One housing joins a spray gun's nozzle, needle packing and air cylinder. On the needle's axis, x runs rearward from above the hose block's front edge. The nozzle needs M10 x 1 and a 90° seat, 9 mm wide at x 3.5; the cap ring M36 x 1 ahead of −4; a separator between inner and outer spraying air a 20 mm bore at −16. A 7.1 mm packing with a 118° cone sits at 18, its M10 x 1 screw stops at 23. The piston's 11.9 mm stem meets its 27.9 mm head at 45 and moves back 4. The rear cover is M32 x 1, its collar at 65.5.

The block ends at x 30. It offers 4 mm air ways at x 21.2, y 0 (control) and ±13.5 (spraying); 3.5 mm paint ways at 13.5, ±5; M5 screws at 13.8, ±14.5, which also earth the gun; 3 mm dowels at 6, ±11. A 4.5 x 1.5 mm O-ring seals each way. Solvent paint and control air reach 7 bar. Limits: 60 wide, 50 high, 350 g. Yearly need: 1,500.

Nearly everything here lies on one axis, so the body is a turning: 6061 bar at 54 mm, milled with flats, drilled, then anodised. Steel at this size would be near 820 g.

The joint face lies 19.7 mm below the axis, which leaves 5.7 mm under the 28 mm cylinder. Stem bore and cylinder are cut in one chucking, coaxial to 0.02 mm, because the piston touches both.

All passages are straight. Paint rises at 8 degrees into a 7 mm chamber behind the nozzle. One spraying air runs to the 20 mm bore, the other to a ring room around it. Control air reaches the cylinder through a 3.5 mm hole drilled from the cylinder's floor, 9.5 below the axis. A 2 mm vent at x 33.4 lets leaked paint out between packing and piston stem.

The ring room leaves the nose an outer wall of 1.2 mm, 0.8 at the lip, which only the cap ring protects.

Anodising insulates: with its film on every thread, nozzle and body have no sure path to earth through the M5 screws, and static can light solvent paint. So the nozzle's M10 thread and both M5 threads are plugged before the bath and stay bare metal. The M10 thread lies ahead of the nozzle's seat, which keeps the paint off it.

The hose block is anodised too. Its designer is asked to keep bare the two 9 mm seats under the screw heads and the M5 thread for the earth lead; without that, the sure path ends at the screws.

The model, in FreeCAD:

```python
"""Body."""

import math
import FreeCAD as App
import Part
from FreeCAD import Vector


class Drilling:
    def __init__(self, at, along, d, depth, tap=0, tapped=0, pitch=0, point=140, sink=0):
        self.at, self.along, self.d, self.depth = Vector(*at), Vector(*along), d, depth
        self.tap, self.tapped, self.pitch = tap, tapped, pitch
        self.point, self.sink = point, sink


UP = (0, 0, 1)
AFT = (1, 0, 0)
FORE = (-1, 0, 0)
SIDES = (-1, 1)


def tan(degrees):
    return math.tan(math.radians(degrees))


def sin(degrees):
    return math.sin(math.radians(degrees))


def cos(degrees):
    return math.cos(math.radians(degrees))


def cone(d, angle, small=0):
    """Length of a cone of that included angle, from diameter d down to small."""
    return (d - small) / 2 / tan(angle / 2)


FINE = 1  # pitch of the gun's own threads
EDGE = 0.3  # broken edge
SEAL_LEAD, SEAL_RAMP = 1, 0.8  # ramp that an O-ring passes: length, and change of diameter
TAP_ROOM = 1.6 * FINE
AIR_D, AIR_X, AIR_Y = 4, 21.2, 13.5  # fan air at -y, pilot air in the middle, atomising air at +y
PAINT_D, PAINT_X, PAINT_Y, PAINT_LEAN = 3.5, 13.5, 5, 8  # paint in at -y, return at +y
SCREW_X = 13.8
SCREW_Y = 14.5
DOWEL_D = 3
DOWEL_X = 6
DOWEL_Y = 11
SEAL_BORE, SEAL_DEPTH = 7.4, 1.2  # a tenth under the O-rings, which so stay in the lifted gun
AIR_WAYS = [(AIR_X, y) for y in (-AIR_Y, 0, AIR_Y)]
PAINT_WAYS = [(PAINT_X, s * PAINT_Y) for s in SIDES]
GUN_SCREWS = [(SCREW_X, s * SCREW_Y) for s in SIDES]
DOWELS = [(DOWEL_X, s * DOWEL_Y) for s in SIDES]
START = 0.5  # a slanted drill starts so far off the face
BODY_D, BODY_BELOW, BODY_ABOVE = 54, 19.7, 23.6
FLATS = [(22.5, 25.2), (-25, 25)]  # each side's slanted flats: degrees over the horizontal, distance from the axis
NOSE_X, SPIGOT_D, SPIGOT_END, NOSE_THREAD = -16, 34.6, -11.7, 36
SHOULDER_X, SHOULDER_D, SHOULDER_R, CONE_END = -1.3, 38.6, 0.5, 3.1
TAPER_X, TAPER_END, TAPER_END_D, TAPER_R = 32, 60, 40.5, 4
TAIL_X, TAIL_D, BODY_END = 62, 36, 65.5
ANNULUS_D, ANNULUS_END = 20, -9  # ring room for the atomising air
PLENUM_D, PLENUM_W, PLENUM_END = 27.8, 4.4, -7  # ring room for the fan air
NOZZLE_THREAD, NOZZLE_SEAT_X = 10, 3.5  # thread plugged before anodising: its bare metal earths the nozzle
CHAMBER_D, CHAMBER_END = 7, 15.5  # paint chamber
NEEDLE_WAY = 3.2
PACKING_BORE, PACKING_FLOOR, PACKING_MOUTH, PACKING_RAMP = 7.2, 18, 7.7, 60
PACKING_SEAT_D, PACKING_ANGLE = 6, 118  # the cone that closes the packing on the needle
GLAND_THREAD, GLAND_X = 10, 23  # the packing screw stops on the shoulder there
STEM_BORE, STEM_BORE_X = 12, 32
CYLINDER_D, CYLINDER_X, CYLINDER_END = 28, 44, 56.5
COVER_THREAD, RELIEF = 32, 2
PILOT_DROP, PILOT_D, CAP_AIR_Y, CAP_AIR_LEAN = 9.5, 3.5, 7.9, 10
LEAK_VENT_X, LEAK_VENT_Y = 33.4, 4.2
NOZZLE_TAPPED, GLAND_TAPPED = NOZZLE_SEAT_X - TAP_ROOM, GLAND_X + TAP_ROOM
BODY_OUTSIDE = [
    (NOSE_X, SPIGOT_D - SEAL_RAMP), (NOSE_X + SEAL_LEAD, SPIGOT_D), (SPIGOT_END, SPIGOT_D), (SPIGOT_END + 0.7, NOSE_THREAD),
    (SHOULDER_X, NOSE_THREAD, SHOULDER_R), (SHOULDER_X, SHOULDER_D), (CONE_END, BODY_D), (TAPER_X, BODY_D), (TAPER_END, TAPER_END_D, TAPER_R),
    (TAIL_X, TAIL_D), (BODY_END - EDGE, TAIL_D), (BODY_END, TAIL_D - 2 * EDGE)]
BODY_FRONT_BORE = [
    (NOSE_X, ANNULUS_D + 2 * EDGE), (NOSE_X + EDGE, ANNULUS_D), (ANNULUS_END, ANNULUS_D), (ANNULUS_END, NOZZLE_THREAD),
    (NOZZLE_TAPPED, NOZZLE_THREAD), (NOZZLE_TAPPED, NOZZLE_THREAD - FINE), (NOZZLE_SEAT_X, NOZZLE_THREAD - FINE),
    (NOZZLE_SEAT_X + cone(NOZZLE_THREAD - FINE, 90, CHAMBER_D), CHAMBER_D), (CHAMBER_END, CHAMBER_D), (CHAMBER_END + cone(CHAMBER_D, 140, NEEDLE_WAY), NEEDLE_WAY)]
BODY_PACKING_BORE = [
    (PACKING_FLOOR - cone(PACKING_SEAT_D, PACKING_ANGLE, NEEDLE_WAY), NEEDLE_WAY), (PACKING_FLOOR, PACKING_SEAT_D), (PACKING_FLOOR, PACKING_BORE),
    (GLAND_X - cone(PACKING_MOUTH, PACKING_RAMP, PACKING_BORE), PACKING_BORE), (GLAND_X, PACKING_MOUTH), (GLAND_X, GLAND_THREAD - FINE),
    (GLAND_TAPPED, GLAND_THREAD - FINE), (GLAND_TAPPED, GLAND_THREAD), (STEM_BORE_X, GLAND_THREAD)]
BODY_CYLINDER = [
    (STEM_BORE_X, STEM_BORE), (CYLINDER_X - SEAL_LEAD, STEM_BORE), (CYLINDER_X, STEM_BORE + SEAL_RAMP), (CYLINDER_X, CYLINDER_D),
    (CYLINDER_END - SEAL_LEAD, CYLINDER_D), (CYLINDER_END, CYLINDER_D + SEAL_RAMP)]
BODY_COVER_THREAD = [(CYLINDER_END, COVER_THREAD + 0.4), (CYLINDER_END + RELIEF, COVER_THREAD + 0.4), (CYLINDER_END + RELIEF, COVER_THREAD), (BODY_END, COVER_THREAD)]
SEAL_SEATS = [Drilling((x, y, -BODY_BELOW), UP, SEAL_BORE, SEAL_DEPTH, point=180) for x, y in AIR_WAYS + PAINT_WAYS]
AIR_RISERS = [Drilling((x, y, -BODY_BELOW), UP, AIR_D, BODY_BELOW + 1.5 - (0 if y else PILOT_DROP)) for x, y in AIR_WAYS]
PAINT_RISERS = [Drilling((PAINT_X, s * PAINT_Y, -BODY_BELOW), (0, -s * sin(PAINT_LEAN), cos(PAINT_LEAN)), PAINT_D, 19.5) for s in SIDES]
FAN_WAY = Drilling((PLENUM_END, -PLENUM_D / 2, 0), AFT, AIR_D, AIR_X - PLENUM_END + 1)
CAP_WAY = Drilling((ANNULUS_END - START, CAP_AIR_Y - START * tan(CAP_AIR_LEAN), 0), (cos(CAP_AIR_LEAN), sin(CAP_AIR_LEAN), 0), AIR_D, 32)
PILOT_WAY = Drilling((CYLINDER_X, 0, -PILOT_DROP), FORE, PILOT_D, CYLINDER_X - AIR_X + 0.5)
LEAK_VENT = Drilling((LEAK_VENT_X, LEAK_VENT_Y, -BODY_BELOW), UP, 2, 17.5)
SCREW_THREADS = [Drilling((x, y, -BODY_BELOW), UP, 4.2, 12.5, 5, 10, 0.8, sink=EDGE) for x, y in GUN_SCREWS]  # plugged too: they earth the body
DOWEL_HOLES = [Drilling((x, y, -BODY_BELOW), UP, DOWEL_D + 0.1, 5, sink=EDGE) for x, y in DOWELS]


def section(points):
    """Half section of a turned shape, from (x, diameter) or (x, diameter, corner radius)."""
    corners = [Vector(p[0], p[1] / 2, 0) for p in points]
    edges = []
    last = corners[-1]
    for i, p in enumerate(points):
        corner = corners[i]
        if len(p) == 3:
            radius = p[2]
            back = (corners[i - 1] - corner).normalize()
            ahead = (corners[i + 1] - corner).normalize()
            half = back.getAngle(ahead) / 2
            start = corner + back * (radius / math.tan(half))
            end = corner + ahead * (radius / math.tan(half))
            middle = corner + (back + ahead).normalize() * (radius / math.sin(half) - radius)
            edges.append(Part.makeLine(last, start))
            edges.append(Part.Arc(start, middle, end).toShape())
            last = end
        else:
            edges.append(Part.makeLine(last, corner))
            last = corner
    return Part.Face(Part.Wire(edges))


def groove(x, width, root, outer):
    return section([(x, root), (x + width, root), (x + width, outer), (x, outer)])


def drilled(holes):
    """What drills and taps take out."""
    rooms = []
    for h in holes:
        r = (h.tap or h.d) / 2
        mouth = [(r + h.sink, 0), (r, h.sink)] if h.sink else [(r, 0)]
        threaded = [(r, h.tapped), (h.d / 2, h.tapped)] if h.tap else []
        wall = [(h.d / 2, h.depth)] if h.depth > h.tapped else []
        points = [(0, 0), *mouth, *threaded, *wall, (0, h.depth + cone(h.d, h.point)), (0, 0)]
        profile = Part.Face(Part.makePolygon([Vector(x, 0, z) for x, z in points]))
        room = profile.revolve(Vector(0, 0, 0), Vector(0, 0, 1), 360)
        room.Placement = App.Placement(h.at, App.Rotation(Vector(0, 0, 1), h.along))
        rooms.append(room)
    return rooms


body = section(BODY_OUTSIDE + (BODY_FRONT_BORE + BODY_PACKING_BORE + BODY_CYLINDER + BODY_COVER_THREAD)[::-1])
body = body.revolve(Vector(0, 0, 0), Vector(1, 0, 0), 360)
plenum = groove(NOSE_X, PLENUM_END - NOSE_X, PLENUM_D - PLENUM_W, PLENUM_D + PLENUM_W)
body = body.cut(plenum.revolve(Vector(0, 0, 0), Vector(1, 0, 0), 360))
body = body.common(Part.makeBox(200, 200, BODY_BELOW + BODY_ABOVE, Vector(-100, -100, -BODY_BELOW)))
for angle, distance in FLATS:
    for s in SIDES:
        out = Vector(0, s * cos(angle), sin(angle))
        waste = Part.makeBox(200, 200, 50, Vector(-100, -100, distance))
        turn = App.Placement(Vector(0, 0, 0), App.Rotation(Vector(0, 0, 1), out))
        body = body.cut(waste.transformed(turn.toMatrix()))
for holes in (SEAL_SEATS, AIR_RISERS, PAINT_RISERS, [FAN_WAY, CAP_WAY, PILOT_WAY, LEAK_VENT], SCREW_THREADS, DOWEL_HOLES):
    for room in drilled(holes):
        body = body.cut(room)

result = body.removeSplitter()
Part.show(result)
```
